A spraying drone's avionics bay is open below and needs a floor; 400 a year. Datum: aircraft centre, x rearward, y right, mm.

- Close the side frames, whose undersides have corners at (±174,±143), (±230,±198), (±170,±258), (±121,±208), (±62,±208), (±46,±192).
- Reach forward into the nose tub, which tapers inside from ±94 to ±93 and ends at x=-351, its front corners cut off from (-337,±91) to (-346,±58).
- Offer M4 threads for:
  - frame posts (±58,±188), (±144,±215), (±196,±186)
  - cover posts (-336,±47), (-237,±86), (-74,±78), (-86,±126), (82,±124)
  - receiver (0,0)
  - boards (23,±68), (113,±68), (-233,±63), (-191,±63)
  - units (-110,0), (-34,0), (-107,±48), (-37,±48), (-316,62), (-280,62)
- Hold M5-tapped pegs below at (±88,±180), (-126,0).
- Pass 22 mm grommets at (-192,±208), (-256,±62), and a 12 mm vent at (0,112).
- On the ground, 320 N passes from the frames to four blocks beneath, at |x|=74 to 174, |y|=152 to 208.
- Hands touch the rim; spray mist reaches the underside.

The floor is mostly a hole pattern, so it is one flat blank, laser-cut from 2 mm 5052-H32 sheet and anodised against the mist. The frames' outer walls stand over the blocks' outer edges, so the 320 N bends the sheet only a little.

Two millimetres are too thin for a good M4 thread. The 39 threads are therefore self-clinching nuts, pressed into 5.4 mm holes. An M4 nut wants 7 mm from its centre to the rim, or the rim bulges and grips it less. If the rim narrowed evenly to 90.5 mm at x = -300, the two nuts at (-237,±86) would have only 6 mm, so it runs 1 mm further out beside them. The pegs need only 5.3 mm clearance holes, as each is drawn up by an M5 screw from above.

The outline follows the frames' undersides, then keeps at least 93 mm either side of the centre as far as x = -240, narrows from there and ends at x = -344, clear of the tub. Its corners have 2 mm radii. Both edges of the rim are chamfered by 0.3 mm, because hands meet them when the airframe is lifted.

The part in build123d (millimetres):

```python
"""Deck. Closes the side frames from below and carries the avionics"""

import math
from build123d import *

DECK_T = 2
SEAT, SEAT_W, ARM_ANGLE = (200, 228), 84, 45
WAIST_Y = 192
LATCH_Y = 208
WAIST_X = 46
FRAME_X = 174
FRAME_POSTS = [(58, 188), (144, 215), (196, 186)]
NOSE_POSTS = [(-336, 47, 80), (-237, 86, 100), (-74, 78, 135)]  # x, y, length
CENTRE_POSTS = [(-86, 126, 100), (82, 124, 100)]
KEY_PEG = (-126, 0)
SKID_Y = 180
BLOCK_X = 124
PEG_X = 36
POWER_BOARD = dict(x=68, size=(104, 150), holes=(45, 68))
SIGNAL_BOARD = dict(x=-212, size=(56, 140), holes=(21, 63))
CUT = Mode.SUBTRACT
SIDES = (-1, 1)


def tan(angle):
    return math.tan(math.radians(angle))


def polar(r, angle, about=(0, 0)):
    return about[0] + r * math.cos(math.radians(angle)), about[1] + r * math.sin(math.radians(angle))


def four(a, b):
    return [(i * a, j * b) for i in SIDES for j in SIDES]


def about_x(half):
    """An outline from its half, mirrored about its first axis."""
    return [*half, *((a, -b) for a, b in reversed(half) if b)]


def about_y(half):
    """An outline from its half, mirrored about its second axis."""
    return [*half, *((-a, b) for a, b in reversed(half) if a)]


SEAT_IN, SEAT_OUT = polar(SEAT_W / 2, ARM_ANGLE - 90, SEAT), polar(SEAT_W / 2, ARM_ANGLE + 90, SEAT)
FRAME_EDGE = [(FRAME_X, SEAT_IN[1] - (SEAT_IN[0] - FRAME_X) * tan(ARM_ANGLE)), SEAT_IN, SEAT_OUT,
              (SEAT_OUT[0] - (SEAT_OUT[1] - LATCH_Y) / tan(ARM_ANGLE), LATCH_Y), (WAIST_X + LATCH_Y - WAIST_Y, LATCH_Y), (WAIST_X, WAIST_Y)]
POWER_MODULE, RADIO, RTK = ((-72, 0), (64, 40, 18)), ((-72, -48), (58, 42, 14)), ((-72, 48), (58, 42, 16))
COMPASS = (-298, 62), (24, 30, 10)  # in the nose, 400 from the battery leads
UNIT_SCREWS = [(x + s * (size[0] / 2 + 6), y) for (x, y), size in (POWER_MODULE, RADIO, RTK, COMPASS) for s in SIDES]
BOARD_POSTS = [(board["x"] + x, y) for board in (POWER_BOARD, SIGNAL_BOARD) for x, y in four(*board["holes"])]
DECK_NUTS = [*(p for x, y in FRAME_POSTS for p in four(x, y)), *((x, s * y) for x, y, _ in NOSE_POSTS + CENTRE_POSTS for s in SIDES),
             *UNIT_SCREWS, *BOARD_POSTS, (0, 0)]
CLINCH_HOLE = 5.4  # for self-clinching nuts M4
LEFT_PEGS, RIGHT_PEGS = (about_y([(BLOCK_X - PEG_X, s * SKID_Y)]) for s in SIDES)
PEGS = [*LEFT_PEGS, KEY_PEG, *RIGHT_PEGS]
BAY_VENT, BAY_VENT_D = (0, 112), 12
HOSE_PORT, LEAD_PORT, DECK_PORT_D = (-192, 208), (-256, 62), 22
DECK_PORTS = about_x([HOSE_PORT, LEAD_PORT])
DECK_BREAK = 0.3  # hands meet its rim when the airframe is lifted off

with BuildPart() as deck:
    with BuildSketch() as plan:
        Polygon(*about_x([*about_y(FRAME_EDGE), (-FRAME_X, 93.5), (-240, 93), (-330, 84), (-344, 52)]), align=None)  # 7 from the nose's outer nuts to the rim
        fillet(plan.vertices(), 2)
        with Locations(BAY_VENT):
            Circle(BAY_VENT_D / 2, mode=CUT)
        with Locations(DECK_NUTS):
            Circle(CLINCH_HOLE / 2, mode=CUT)
        with Locations(PEGS):
            Circle(2.65, mode=CUT)
        with Locations(DECK_PORTS):
            Circle(DECK_PORT_D / 2, mode=CUT)
    extrude(amount=DECK_T)
    chamfer([edge for face in deck.faces().filter_by(Plane.XY) for edge in face.outer_wire().edges()], DECK_BREAK)

result = deck.part
```
